In the magnet of a vibrating feeder, this part carries the winding and insulates it from the steel core.

- **Core:** the part slides over a middle leg of 42 × 20 mm with sharp edges, 40 mm long from yoke to poles. The window beside the leg is 16 mm wide.
- **Winding:** 32 mm long and 13 mm high, of 0.425 mm wire, with a wrap of 0.5 mm outside. Resin must still get between wrap and outer leg.
- **Ends:** a cheek 1.6 mm thick is fitted round each end of the part.
- **Resin:** poured up to 3 mm below the poles; it must cover the part's end.
- **Voltage:** 230 V mains; tested at 1.5 kV between winding and core.
- **Temperature:** 80 °C expected; a cut-out opens at 120 °C.
- **Number a year:** 60.

Space in the core's window sets the wall. Of 16 mm, the winding and its wrap take 13.5 mm and the play on the leg 0.3 mm. A wall of 1.2 mm leaves 1 mm for the resin.

I wind the tube from glass cloth in flame-retardant epoxy on a steel mandrel, cure it and cut it to length. This needs no mould, which 60 a year would hardly repay. The resin is class F, good for 155 °C, so it outlasts the cut-out's 120 °C.

- **Bore:** 42.6 × 20.6 mm, so it slides over stacked laminations that are never quite even. Its 0.5 mm corners still clear the leg's sharp edges.
- **Outside corners:** 1.7 mm radius, four times the wire's diameter, so the first layer isn't kinked.
- **Length:** 35.2 mm, for 32 mm of winding and two cheeks. It ends 4.8 mm below the poles, and 1.8 mm of resin covers it.

The part in OpenSCAD (millimetres):

```openscad
// Bobbin. A tube of glass cloth and epoxy; a cheek is bonded over each end.

$fn = 96;

CORE_STACK = 42;
CORE_TONGUE = 20;
COIL_L = 32;
BOBBIN_WALL = 1.2;
BOBBIN_CHEEK = 1.6;
BOBBIN_PLAY = 0.6;
BOBBIN_CORNER = 0.5;
BOBBIN_L = COIL_L + 2 * BOBBIN_CHEEK;
eps = 0.01;

// The outline at a distance from the core's middle leg.
module coil_section(build) {
    offset(r = BOBBIN_CORNER + build)
        square([CORE_STACK + BOBBIN_PLAY - 2 * BOBBIN_CORNER,
                CORE_TONGUE + BOBBIN_PLAY - 2 * BOBBIN_CORNER], center = true);
}

difference() {
    linear_extrude(height = BOBBIN_L)
        coil_section(BOBBIN_WALL);
    translate([0, 0, -eps])
        linear_extrude(height = BOBBIN_L + 2 * eps)
            coil_section(0);
}
```
